Two rails lie across the front of each row of cells in a home battery and press the row back on its cooling pads; 160,000 rails are needed a year. Taking the row's middle and the cells' front faces as datum, a rail bears on a foam strip 407 mm long and 10 mm wide, squeezed to 2.5 mm, and at ±217.5 mm on two round spacers of 12 mm, level with the foam, through which M6 bolts pass; their washers and heads are 12 mm wide and 7.6 mm high together. The foam pushes forward with 650 N, and with 1.85 kN in a transport shock, while the room is 28 mm deep from the foam forward, 13 mm wide about the bolts, and ends 9 mm beyond their axes.

This is a beam on two bolts, 435 mm apart, in a slot 13 mm wide and 28 mm deep. Depth gives the stiffness, so I make it 25 mm high and 12 mm wide, as an I with 6 mm flanges and a 3 mm web. That keeps nearly nine tenths of a solid bar's bending strength with about 61% of its metal.

In the shock, the moment at mid-length is 925 N x (217.5 - 101.75) mm = 107 N m. Over about 1,110 mm³ that is 96 MPa, well below the yield of 6063-T6. The constant section suits an extrusion, sawn to 447 mm.

Both ends are milled down to the lower flange over 13.5 mm. On the full height, washer and bolt head would reach 32.6 mm and hit the front; on the 6 mm foot they end at 13.6 mm. The foot's root, with its rounded edges, sees 925 N x 7.5 mm / 70 mm³ = 99 MPa. The bolt holes are 6.6 mm.

The model, in OpenSCAD:

```openscad
// Keeper rail. An I-beam whose lower flange runs out under two tier bolts. A row's transport shock of 3.7 kN bends the pair with 100 MPa.
// x counts from the row's middle; z runs forward from the rail's face on the foam, which lies 2.5 in front of the cells.

$fn = 96;
eps = 0.01;

CLEAR = 6.6;  // ISO 273 clearance hole, M6
CELLS = 8;
CELL_T = 50;
SEPARATOR_T = 1;
END_PAD_SET = 5;
CELL_PITCH = CELL_T + SEPARATOR_T;
ROW_L = CELLS * CELL_PITCH - SEPARATOR_T;  // cells are graded so that a row is within 1 of this
END_T = 18;
END_X = ROW_L / 2 + END_PAD_SET + END_T / 2;

// two rails on the cells' shoulders hold each row back
KEEPER_W = 12;
KEEPER_H = 25;
KEEPER_FLANGE = 6;
KEEPER_WEB = 3;
KEEPER_R = 1;
KEEPER_FOOT = 13.5;
KEEPER_L = 2 * END_X + KEEPER_W;
SIDES = [-1, 1];

module round_outer(r) {
    offset(r = r) offset(delta = -r) children();
}

module round_inner(r) {
    offset(r = -r) offset(delta = r) children();
}

module keeper_section() {
    round_inner(KEEPER_R)
        round_outer(KEEPER_R)
            difference() {
                translate([-KEEPER_W / 2, 0])
                    square([KEEPER_W, KEEPER_H]);
                for (s = SIDES)
                    translate([s * KEEPER_W / 2, KEEPER_H / 2])
                        square([KEEPER_W - KEEPER_WEB, KEEPER_H - 2 * KEEPER_FLANGE], center = true);
            }
}

module foot_cutter() {
    rotate([90, 0, 0])
        linear_extrude(2 * KEEPER_W, center = true)
            round_outer(KEEPER_R)
                translate([-KEEPER_FOOT, KEEPER_FLANGE])
                    square([2 * KEEPER_FOOT, KEEPER_H]);
}

difference() {
    rotate([90, 0, 90])
        linear_extrude(KEEPER_L, center = true)
            keeper_section();

    for (s = SIDES) {
        translate([s * KEEPER_L / 2, 0, 0])
            foot_cutter();
        translate([s * END_X, 0, -eps])
            cylinder(d = CLEAR, h = KEEPER_FLANGE + 2 * eps);
    }
}
```
